This part closes the underside of a drone's satellite receiver and sits on its mast. Datum: centre of the underside, nose to −y, heights upward, millimetres.

The mast is 9 across and ends at height 7, with a notch 2.5 wide and 3.5 deep on its nose side that must fix the heading. It is glued into this part. The receiver board is 54 across, its underside at 8.5. Its four holes are at radius 24 and 60, 150, 240 and 320 degrees from +x. Components hang 2.4 below it in a block 12 along the radius and 16 across, its middle at radius 16.5 and 195 degrees. Screws of 2.2 x 13 pass up through floor and board into the cover, with their heads seated at height 1. The cover's bore is 58.5. A 3 mm lead and its plug pass down near (13, 3).

Someone may push the head sideways with 30 N, up to 16 above the datum. Sun and dry weather; 2,000 a year.

Socket, standoffs and floor come out of one tool as an ASA moulding, which stands sunlight. The disc is 58.2 mm across and 1.5 mm thick, 0.15 mm clear of the cover all round.

A central socket, 9.2 mm at the mouth, takes the mast to height 7; glue in the gap of 0.04 to 0.1 mm all round holds it there. A key on its floor, 2.4 mm wide and 2 mm high, enters the mast's notch and sets the heading. Four hollow posts carry the board at 8.5; because the holes are unevenly spaced, it fits one way only. Below, each post is recessed 1 mm to seat its screw head.

A sideways push tries to tear the socket out of the thin disc, so a 1.6 mm rib runs from it to each post and carries the load to the screws. The ribs keep clear of the components under the board. A 10 x 4.5 mm slot lets the plug through.

The part in CadQuery (millimetres):

```python
"""GPS floor."""

import math
import cadquery as cq

DRAFT = 1
M2_CLEAR = 2.4
WALL = 1.5
MAST_D = 9
MAST_WALL = 1.5
MAST_KEY = (2.4, 2)
GPS_D = 61.5
GPS_PCD = 48
GPS_BOARD_Z = 8.5
GPS_SEAT = 1
GPS_SCREW_ANGLES = (60, 150, 240, 320)  # one is out of step, so that the module fits one way only
GPS_CABLE_AT, GPS_CABLE_SLOT, GPS_RIB_W = (13, 3), (10, 4.5), 1.6  # the slot passes the plug


def turned(profile):
    """A solid of revolution about z from points (radius, z)."""
    return cq.Workplane("XZ").polyline(profile).close().revolve(360, (0, 0, 0), (0, 1, 0))


def pin(d, z0, z1, draft=DRAFT):
    """A drafted pin, d across at z0, that narrows toward z1."""
    return turned([(0, z0), (d / 2, z0), (d / 2 - abs(z1 - z0) * math.tan(math.radians(draft)), z1), (0, z1)])


def drafted(center, size, z0, z1, draft=DRAFT):
    """A prism from the rectangle at z0 that narrows toward z1."""
    return (
        cq.Workplane("XY", origin=(*center, z0))
        .workplane(invert=z1 < z0)
        .rect(*size)
        .extrude(abs(z1 - z0), taper=draft)
    )


def gps_screws(shape):
    """The shape at each of the screws."""
    points = [
        (GPS_PCD / 2 * math.cos(math.radians(angle)), GPS_PCD / 2 * math.sin(math.radians(angle)))
        for angle in GPS_SCREW_ANGLES
    ]
    return cq.Workplane("XY").pushPoints(points).eachpoint(lambda place: shape.val().moved(place))


def mast_socket(d, mouth, floor):
    """A drafted bore with a key on its floor, on the side of the nose."""
    width, depth = MAST_KEY
    key = drafted((0, -MAST_D / 2), (width, 2 * MAST_WALL), floor, floor + math.copysign(depth, mouth - floor))
    return pin(d, mouth, floor, 0.5).cut(key)


def gps_floor_hollows():
    """What opens downward: the mast's socket and the seats of the screws."""
    return mast_socket(MAST_D + 0.2, 0, GPS_BOARD_Z - WALL).union(gps_screws(pin(4.8, 0, GPS_SEAT)))


disc = pin(GPS_D - 2 * WALL - 0.3, 0, WALL, 3)
socket, hollows = pin(MAST_D + 0.25 + 2 * WALL, 0, GPS_BOARD_Z - 0.2), gps_floor_hollows()
boss = turned([(0, 0), (3.8, 0), (3.7, GPS_SEAT + 1.3), (2.5, GPS_SEAT + 1.5), (2.4, GPS_BOARD_Z), (0, GPS_BOARD_Z)])
rib = drafted((GPS_PCD / 4 + 1.5, 0), (GPS_PCD / 2 - 6.6, GPS_RIB_W), 0.5, GPS_BOARD_Z - 0.5)
clearance = pin(M2_CLEAR + 0.1, GPS_BOARD_Z, 0, 0.5)

floor = disc.union(socket).union(gps_screws(boss)).cut(gps_screws(clearance))

# the circles where the socket and the bosses meet the floor
floor = (
    floor.edges("%CIRCLE")
    .filter(lambda e: abs(e.Center().z - WALL) < 0.01 and 2 < e.radius() < 10)
    .fillet(0.4)
)

for angle in GPS_SCREW_ANGLES:  # ribs from the socket to the bosses
    floor = floor.union(rib.rotate((0, 0, 0), (0, 0, 1), angle))

cable_slot = cq.Workplane("XY").center(*GPS_CABLE_AT).slot2D(*GPS_CABLE_SLOT, angle=90).extrude(WALL)

result = floor.cut(hollows).cut(cable_slot)
```
